- Middle gear of the two-stage drive for a robot vacuum's side brush.
- Runs freely on a fixed steel pin, 2 mm in diameter.
- Motor pinion: brass, module 0.5, 10 teeth, profile shift +0.3, 17 mm from the pin.
- Output gear: module 0.5, 58 teeth, shift -0.3, 3.5 mm wide, also 17 mm from the pin.
- Ratio wanted in each stage: 5.8 to 1.
- Axial room between the case's two thrust faces: 7 mm. The output gear starts 0.15 mm from one of them, and the motor's pinion works at the other end.
- Brush torque: 0.03 N m running, 0.12 N m in a jam. This gear turns at about 870 rpm.
- Closed, greased case; quiet running matters.
- 120,000 a year, two in each robot.

A ratio of 5.8 in each stage means a 58-tooth wheel on the motor's side and a 10-tooth pinion on the output's side. Both pairs then have a centre distance of 0.5 × 68 / 2 = 17 mm.

The gear is moulded in acetal in one piece. It slides well on steel, runs quietly and needs no joint between wheel and pinion. The bore is 2.1 mm.

Ten teeth would be undercut, so the pinion has a shift of +0.3, which thickens its roots. The wheel has -0.3 to suit the motor's pinion. In a jam the teeth carry 0.12 / 0.0145 = 8.3 N. Over the 3.5 mm mesh, with a form factor of 0.3, that is 16 MPa.

The wheel is 2.5 mm wide and the pinion 4.2 mm, so 0.3 mm of end play remains. A ring-shaped recess thins the wheel's web to 1.6 mm, which evens out shrinkage and keeps the teeth round.

The part in CadQuery (millimetres):

```python
"""Side compound gear."""

import math
import cadquery as cq


def sin(angle):
    return math.sin(math.radians(angle))


def cos(angle):
    return math.cos(math.radians(angle))


def tan(angle):
    return math.tan(math.radians(angle))


def polar(radius, angle, about=(0, 0)):
    return about[0] + radius * cos(angle), about[1] + radius * sin(angle)


THIN = 1.6
PIN_FREE = 2.1
SHIFT = 0.3
SIDE_MODULE, SIDE_PINION, SIDE_GEAR = 0.5, 10, 58
SIDE_LOW_Z = 2
SIDE_HIGH_Z = 6.2


def gear_outline(module, teeth, shift, backlash=0.09, z=0):
    """Involute teeth of 20 degrees; one tooth points along x."""
    pitch = module * teeth / 2
    base, tip, root = pitch * cos(20), pitch + module * (1 + shift), pitch - module * (1.25 - shift)
    involute = lambda r: math.degrees(math.tan(a := math.acos(min(base / r, 1))) - a)
    half = lambda r: math.degrees((module * (math.pi / 2 + 2 * shift * tan(20)) - backlash) / (2 * pitch)) + involute(pitch) - involute(r)
    foot, step = max(base, root), 360 / teeth
    flank = [foot, (foot + tip) / 2, tip]
    outline = cq.Workplane("XY", origin=(0, 0, z))
    for k in range(teeth):
        up, down = ([polar(r, k * step + way * half(r)) for r in flank] for way in (-1, 1))
        outline = outline.lineTo(*up[0]) if k else outline.moveTo(*up[0])
        outline = outline.threePointArc(up[1], up[2]).lineTo(*down[2]).threePointArc(down[1], down[0])
        if base > root:
            outline = outline.lineTo(*polar(root, k * step + half(foot) + step / 40))
            outline = outline.lineTo(*polar(root, (k + 1) * step - half(foot) - step / 40))
    return outline.close()


module = SIDE_MODULE
wheel = SIDE_GEAR
pinion = SIDE_PINION
wheel_w = 2.5
pinion_w = SIDE_HIGH_Z - SIDE_LOW_Z
shift = SHIFT

# ring pocket under the wheel, with 3 degrees of draft on both walls
inner, outer = module * (pinion / 2 + 2), module * (wheel / 2 - 4)
depth = wheel_w - THIN
lean = depth * tan(3)
pocket = (
    cq.Workplane("XZ")
    .polyline([(inner, 0), (outer, 0), (outer - lean, depth), (inner + lean, depth)])
    .close()
    .revolve(360, (0, 0), (0, 1))
)

bore = cq.Workplane("XY").circle(PIN_FREE / 2).extrude(wheel_w + pinion_w)

result = (
    gear_outline(module, wheel, -shift)
    .extrude(wheel_w)
    .cut(pocket)
    .union(gear_outline(module, pinion, shift, z=wheel_w).extrude(pinion_w))
    .cut(bore)
)
```
